This plate closes the front of an 80 mm servo motor, holds the main shaft bearing and bolts the motor to a machine. Datum: shaft axis and mounting face, z positive into the motor.

- Machine: 80 mm square face; pilot 70 h7, 3 high; four M5 bolts on a 90 circle, at 45°.
- Shaft seal 30 × 5, from z = −2.8.
- Ball bearing 42 × 12, from z = 4. A circlip 26.7 across turns in front of it.
- A ring plate clamps the bearing's outer ring from behind, with four M3 screws at radius 25.5, at 0° and quarter turns.
- Aluminium body from z = 9.5: 80 square, with a channel along each corner for the machine's bolts, its walls 26.5 from the axis; bore 76, 5.5 deep, sealed by a 1.5 O-ring; M4 threads at (35.7, 22) and quarter turns, screwed from the front.
- Windings start at z = 18.5.
- Bearing load 547 N radial, 207 N axial; torque 7.1 N m; up to 112 °C.
- 50,000 a year.

At 50,000 a year a plate with bosses and pockets is die-cast, here in A380, with 0.5 mm of stock on the faces that are then turned.

The bearing seat is 41.98 mm, slightly tight when cold. Hot aluminium lets go of the ring, so the clamp plate has to do the holding: the boss ends at z = 15.8, 0.2 short of the ring, and the plate always lands on the ring first. A relief of 36 mm in front leaves only the outer ring on the shoulder.

Behind the pilot, pockets between eight 3 mm ribs avoid a thick lump of metal and leave a 4.5 mm floor. Blind cores thin the four lobes without screws.

The M4 heads are 4 mm high and sit in notches 4.8 deep, so they stay below the mounting face. The spigot is 75.96 mm, with a groove floor 1.2 below the body's bore, which squeezes the O-ring by 20%.

The part in CadQuery (millimetres):

```python
"""Flange."""

import cadquery as cq

FRAME = 80
HALF = FRAME / 2
CHANNEL = 26.5                      # from the axis to the walls of the corner channels
EDGE_R, CHANNEL_R = 3.5, 6.5
TIE = (35.7, 22)                    # tie screws; the other three follow at quarter turns
EAR = TIE[::-1]                     # the lobes without screws, likewise
CLEAR = {2.5: 2.9, 3: 3.4, 4: 4.5}  # clearance holes
PITCH = {2.5: 0.45, 3: 0.5, 4: 0.7, 5: 0.8}
LEAD_IN = 0.4
PILOT_D, PILOT_H, PILOT_CHAMFER = 70, 3, 0.8
BOLT_CIRCLE, BOLT_HOLE = 90, 6
PLATE_T, PLATE_R, NECK_T = 8, 5.5, 1.5
NOTCH_W, NOTCH_DEPTH = 8.6, 4.8
CAST_DRAFT, CORE_DRAFT = 1.5, 3.5
STOCK = 0.5                         # on the castings' machined faces
SEAL_D = 30
SEAL_W = 5
SEAL_SUNK = 0.2
SEAL_STOP_D = 28.5
FRONT_BEARING = (20, 27, 42, 12)    # 6004 ZZ C3: bore, inner ring, outside, width
FRONT_SEAT_D = FRONT_BEARING[2] - 0.02  # N7
CLIP_ROOM_D, CLIP_ROOM = 36, 0.6
LUG_D, LUG_TAP_L = 7, 7.5
RETAINER_R = 25.5
RETAINER_NIP = 0.2                  # the outer ring stands so far proud of its boss, and stays clamped when the flange is hot
FLANGE_POCKET = (25.2, 34.6, 1.5)   # inner and outer radius, floor
LIGHTENING = (5, 7)                 # cored holes in the lobes: diameter, depth
RIB_W, FLANGE_RIBS = 3, 8
SPIGOT_D, SPIGOT_BORE, SPIGOT_H, SPIGOT_PLAY = 76, 70, 5, 0.04
GLAND_DEPTH = 1.2
GLAND_W = 2
GLAND_LAND = 1.3
Z_BODY = PLATE_T + NECK_T
Z_SEAL = SEAL_SUNK - PILOT_H
Z_FRONT_BEARING = 4
Z_COLLAR = Z_FRONT_BEARING + FRONT_BEARING[3]


def quarters(point):
    """The point, and its copies at each quarter turn."""
    x, y = point
    return [(x, y), (-y, x), (-x, -y), (y, -x)]


def revolved(points):
    """A half section through points (radius, z), revolved about z."""
    return cq.Workplane("XZ").polyline(points).close().revolve(360, (0, 0, 0), (0, 1, 0))


def level(z):
    return cq.Workplane("XY", origin=(0, 0, z))


TIES, EARS = quarters(TIE), quarters(EAR)
LUGS = quarters((RETAINER_R, 0))


def spigot(diameter, shoulder, play=SPIGOT_PLAY):
    """Section of a spigot with its O-ring groove, from the shoulder to the tip."""
    r = (diameter - play) / 2
    root = diameter / 2 - GLAND_DEPTH
    steps = [(r, 0), (r, GLAND_LAND), (root, GLAND_LAND), (root, GLAND_LAND + GLAND_W), (r, GLAND_LAND + GLAND_W),
             (r, SPIGOT_H - LEAD_IN), (r - LEAD_IN, SPIGOT_H)]
    return [(radius, shoulder + z) for radius, z in steps]


Z_FRONT_BOSS = Z_COLLAR - RETAINER_NIP
Z_SEAL_STOP, Z_CLIP_ROOM = Z_SEAL + SEAL_W, Z_FRONT_BEARING - CLIP_ROOM

inner, outer, floor = FLANGE_POCKET
neck_end = Z_BODY + STOCK           # left as cast inside the spigot
seat = FRONT_SEAT_D / 2

# plate and neck
plate = cq.Sketch().rect(FRAME, FRAME).vertices().fillet(PLATE_R)
neck = (
    cq.Sketch()
    .rect(FRAME, 2 * CHANNEL)
    .rect(2 * CHANNEL, FRAME)
    .clean()
    .vertices(">X or <X or >Y or <Y")
    .fillet(EDGE_R)
    .reset()
    .vertices()
    .filter(lambda v: v.Center().Length < HALF)
    .fillet(CHANNEL_R)
    .reset()
)
flange = level(PLATE_T).placeSketch(plate).extrude(-PLATE_T, taper=CAST_DRAFT)
flange = flange.union(level(PLATE_T).placeSketch(neck).extrude(NECK_T, taper=CAST_DRAFT))

# mounting pilot; the spigot for the body
flange = flange.union(revolved([
    (0, -PILOT_H), (PILOT_D / 2 - PILOT_CHAMFER, -PILOT_H), (PILOT_D / 2, PILOT_CHAMFER - PILOT_H), (PILOT_D / 2, 0), (0, 0)]))
flange = flange.union(revolved([
    (0, Z_BODY), *spigot(SPIGOT_D, Z_BODY), (SPIGOT_BORE / 2, Z_BODY + SPIGOT_H), (outer, neck_end), (0, neck_end)]))

# the bearing's boss, with four lugs for the retainer's screws
boss = (
    cq.Sketch()
    .circle(inner - 0.2)
    .push(LUGS)
    .circle(LUG_D / 2)
    .reset()
    .clean()
    .vertices()
    .filter(lambda v: abs(v.X * v.Y) > 1)
    .fillet(1.5)
    .reset()
)
flange = flange.union(level(neck_end).placeSketch(boss).extrude(Z_FRONT_BOSS - neck_end, taper=CORE_DRAFT))

# pockets between the ribs
pockets = (
    cq.Sketch()
    .circle(outer - 0.2)
    .circle(inner + 0.2, mode="s")
    .push(LUGS)
    .circle(LUG_D / 2 + 0.4, mode="s")
    .reset()
)
for i in range(FLANGE_RIBS // 2):
    pockets = pockets.rect(3 * outer, RIB_W, angle=i * 360 / FLANGE_RIBS, mode="s")
pockets = pockets.clean().reset().vertices().fillet(2).reset()
flange = flange.cut(
    level(neck_end).placeSketch(pockets).extrude(floor - neck_end, taper=CORE_DRAFT).faces("<Z").edges().fillet(1.2)
)

# blind cores in the four lobes that have no screw
d, depth = LIGHTENING
flange = flange.cut(
    level(neck_end).pushPoints(EARS).circle(d / 2).extrude(-depth, taper=CORE_DRAFT).faces("<Z").edges().fillet(1)
)

# notches for the tie screws, open to the edge
notch = (
    level(-STOCK)
    .center(TIE[0] + NOTCH_W / 2, TIE[1])
    .slot2D(2 * NOTCH_W, NOTCH_W)
    .extrude(NOTCH_DEPTH + STOCK, taper=CORE_DRAFT)
)
for i in range(4):
    flange = flange.cut(notch.rotate((0, 0, 0), (0, 0, 1), 90 * i))

# seal bore, relief for the inner ring, bearing seat
flange = flange.cut(revolved([
    (0, -PILOT_H), (SEAL_D / 2 + LEAD_IN, -PILOT_H), (SEAL_D / 2, LEAD_IN - PILOT_H), (SEAL_D / 2, Z_SEAL_STOP), (SEAL_STOP_D / 2, Z_SEAL_STOP),
    (SEAL_STOP_D / 2, Z_CLIP_ROOM), (CLIP_ROOM_D / 2, Z_CLIP_ROOM), (CLIP_ROOM_D / 2, Z_FRONT_BEARING),
    (seat, Z_FRONT_BEARING), (seat, Z_FRONT_BOSS - LEAD_IN), (seat + LEAD_IN, Z_FRONT_BOSS), (0, Z_FRONT_BOSS)]))

# retainer, tie and bolt holes
result = (
    flange.copyWorkplane(level(Z_FRONT_BOSS))
    .pushPoints(LUGS)
    .hole(3, LUG_TAP_L)
    .pushPoints(LUGS)
    .hole(3 - PITCH[3], LUG_TAP_L + 3 * PITCH[3])
    .pushPoints(TIES)
    .hole(CLEAR[4])
    .polarArray(BOLT_CIRCLE / 2, 45, 360, 4)
    .hole(BOLT_HOLE)
)
```
